This shaft takes the torque of a plastic gear wheel out to a chain sprocket. Heights count from the wheel's mid-plane, downward negative.

- Wheel: moulded on the shaft, hub from 7 to -7; 6 N m, about 20 N m in a jam. Tooth force 240 N across at height 0, 800 N in a jam.
- Bushes: 12 mm bore, at -8 to -20 and -21.8 to -33.8. The shaft is put in from above.
- Between the hub and the upper bush, at -7 to -8, lies a thrust washer with a 12.1 mm bore.
- Lip seal for a 12 mm shaft at -34.2 to -37.2.
- A washer 1 mm thick under the housing's end face at -38 must be kept on the shaft with 0.3 mm of play.
- Sprocket: bore for 12 h6, key DIN 6885 A 4 x 4 x 20 centred at -55, M4 end screw 10 mm deep. It pulls 120 N across and 80 N along.
- Cover: above 14.
- 50,000 a year.

Torque is worst at the keyway. Taken as a 9.5 mm round, the shaft there sees 36 MPa in shear at 6 N m and about 120 MPa in a jam, which C45 takes. Bending at the bushes is about 20 MPa, or 66 MPa in a jam. The journals and the seal need a hard, smooth surface, so it is turned, hardened and ground.

The shaft is 76 mm long, from 8 to -68. The journals are 11.97 mm, to run in 12 mm bushes. The keyed end is 11.995 mm, inside h6, and still passes through them.

Only the wheel's seat is larger: 12.5 mm across and 11 mm long, with a diamond knurl so that the plastic grips along and around it. Going in from above, it never meets a bush.

A standard circlip groove, 11.5 x 1.1 mm with its lower edge at -40.3, holds the washer. The keyway is 2.5 mm deep, which leaves 1.5 mm of steel over the M4 thread.

The model, in build123d:

```python
"""Output shaft."""

from functools import cache
from math import radians, tan
from build123d import *

UP = (Align.CENTER, Align.CENTER, Align.MIN)
PLAY = 0.03
TIGHT = 0.03
OUT_D, OUT_END, KEY_W, KEY_L, KEY_DEPTH, KEY_Z = 12, -68, 4, 20, 2.5, -55  # DIN 6885 A 4 x 4 x 20
END_D, END_THREAD, END_DEPTH = OUT_D - 0.005, 4, 10  # the keyed end is 12 h6, tapped M4 to keep a hub on
KNURL_D, KNURL_L, OUT_TOP, TOP_D = 12.5, 11, 8, 11
RING_T, GROOVE_W, GROOVE_D = 1, 1.1, 11.5  # DIN 471
SHIM_T = 1
END_PLAY = 0.3
TOWER_END = -38
CLIP_Z = TOWER_END - END_PLAY - SHIM_T - RING_T


def slope(angle):
    return tan(radians(angle))


def ring(outer, inner, length):
    """A plain bush, washer or spring, standing on z = 0."""
    with BuildPart() as p:
        Cylinder(outer / 2, length, align=UP)
        Cylinder(inner / 2, length, align=UP, mode=Mode.SUBTRACT)
    return p.part


def turned(points):
    """A solid of revolution about Z from (radius, z) corners."""
    with BuildPart() as p:
        with BuildSketch(Plane.XZ):
            Polygon(*points, align=None)
        revolve(axis=Axis.Z)
    return p.part


def cone(d, z, depth, draft):
    """A drafted post or core pin, d across at z, that narrows over depth (upward if positive)."""
    return turned([(0, z), (d / 2, z), (d / 2 - abs(depth) * slope(draft), z + depth), (0, z + depth)])


def drilled(d, z, depth, angle=140):
    """A hole from z over depth (upward if positive) that ends in a drill's point."""
    point = d / 2 / slope(angle / 2) * (1 if depth > 0 else -1)
    return turned([(0, z), (d / 2, z), (d / 2, z + depth), (0, z + depth + point)])


@cache
def make_output_shaft():
    """The wheel's seat has a diamond knurl, which is not drawn"""
    end, r, seat, half = END_D / 2, (OUT_D - PLAY) / 2, KNURL_D / 2, KNURL_L / 2
    with BuildPart() as p:
        add(turned([(0, OUT_END), (end - 0.8, OUT_END), (end, OUT_END + 0.8), (end, CLIP_Z), (r, CLIP_Z), (r, -half - 0.5), (seat, -half),
                    (seat, half), (TOP_D / 2, half + 0.75), (TOP_D / 2, OUT_TOP), (0, OUT_TOP)]))
        with Locations((0, 0, CLIP_Z)):
            add(ring(OUT_D + 1, GROOVE_D, GROOVE_W), mode=Mode.SUBTRACT)
        add([cone(END_THREAD, OUT_END, END_DEPTH, 0), drilled(3.3, OUT_END, END_DEPTH + 3), cone(END_THREAD + 1, OUT_END, 1, 30)], mode=Mode.SUBTRACT)
        with BuildSketch(Plane.XZ.offset(OUT_D / 2 - KEY_DEPTH)):
            with Locations((0, KEY_Z)):  # keyway DIN 6885, P9
                SlotOverall(KEY_L, KEY_W - TIGHT, rotation=90)
        extrude(amount=KEY_W, mode=Mode.SUBTRACT)
    return p.part


result = make_output_shaft()
```
